- Winds up the cover film peeled from a 16 mm component tape. It sits in a row of such wheels on one driven shaft and must slip when its tape stands still.
- Shaft: 8 mm with a flat, up to 45 rpm. The wheel turns freely on it.
- Steel washers, 16 mm outside, turn with the shaft and press on both ends of the wheel with 16 N. The distance between them is 20.5 mm.
- Film: 13.3 mm wide, 0.06 mm thick, up to 25 m. Pull between 1 and 3 N, empty or full.
- The operator fastens the film's end by hand, without tape or tools.
- Room: 48 mm radius round the shaft.
- Workshop air of changing humidity.
- 600 wheels a year.

Slip torque and film pull set the radii. The hub's end faces run from about 4.2 to 6.3 mm radius. With friction of 0.25 they pass 2 x 0.25 x 16 N x 5.25 mm = 42 N mm. A 34 mm drum turns this into 2.5 N when empty, and a roll grown to 32 mm radius still pulls 1.3 N. Between those radii there is room for about 38 m of film.

Acetal slides evenly on steel and hardly swells with moisture, so the slip stays as set. Thin ribs and a dished disc would take long to machine, so I mould it even at 600 a year, in a plain two-plate tool.

The disc is 2 mm thick and 68 mm across, with six ribs behind it. The drum's wall is 1.5 mm at its root, drafted like the hub. A slit runs in from the rim to a 3.5 mm hole: the film's end is pulled into it and jams. The hub is 20.5 mm long and alone meets the washers; the drum ends 0.3 mm short.

CAD program (CadQuery, mm):

```python
"""Film wheel 16."""

import cadquery as cq

LANE_GAP = 5
WHEEL_D = 68
DRUM_D = 34
WASHER_T = 0.5


def outline(corners):
    """A polygon; a third number rounds its corner."""
    points = [c[:2] for c in corners]
    sketch = cq.Sketch().polygon(points + points[:1])
    for c in corners:
        if len(c) > 2:
            corner = cq.selectors.NearestToPointSelector((c[0], c[1], 0))
            sketch = sketch.reset().vertices(corner).fillet(c[2])
    return sketch.reset()


WHEEL_PARTING = 4


def film_wheel(tape):
    """A dished disc with a drum for the cover film, whose end is pulled into the slit."""
    length, r, drum, web = tape + LANE_GAP - WASHER_T, WHEEL_D / 2, DRUM_D / 2, WHEEL_PARTING + 2
    lean = 0.015 * (length - web)
    section = [
        (4.15, 0), (6.3, 0), (6.4, WHEEL_PARTING, 0.6), (r - 1.9, WHEEL_PARTING, 0.6),
        (r - 1.8, 0), (r - 0.2, 0, 0.6), (r, WHEEL_PARTING), (r, WHEEL_PARTING + 0.8),
        (r - 2.5, web), (drum, web, 0.5), (drum - lean, length - 0.3),
        (drum - 1.5 + lean, length - 0.3), (drum - 1.5, web, 0.5), (6.4, web, 0.6),
        (6.4 - lean, length), (4.1 + lean, length), (4.1, WHEEL_PARTING),
    ]
    wheel = cq.Workplane("XZ").placeSketch(outline(section)).revolve(360, (0, 0, 0), (0, 1, 0))

    side = [(1.2, WHEEL_PARTING + 0.5), (0.6, WHEEL_PARTING - 0.3, 1), (0.55, 1)]  # it flares into the disc
    rib = (
        cq.Workplane("YZ", origin=(5.5, 0, 0))
        .placeSketch(outline(side + [(-c[0], *c[1:]) for c in side[::-1]]))
        .extrude(r - 6.8)
    )
    for i in range(6):
        wheel = wheel.union(rib.rotate((0, 0, 0), (0, 0, 1), 30 + 60 * i))

    bore = cq.Workplane("XY").center(r - 7, 0).circle(3.5 / 2).extrude(length)
    slit = (
        cq.Workplane("XY")
        .polyline([(r - 7, -0.6), (r - 2, -0.6), (r + 1, -2), (r + 1, 2), (r - 2, 0.6), (r - 7, 0.6)])
        .close()
        .extrude(length)
    )
    return wheel.cut(bore).cut(slit)


result = film_wheel(16)
```
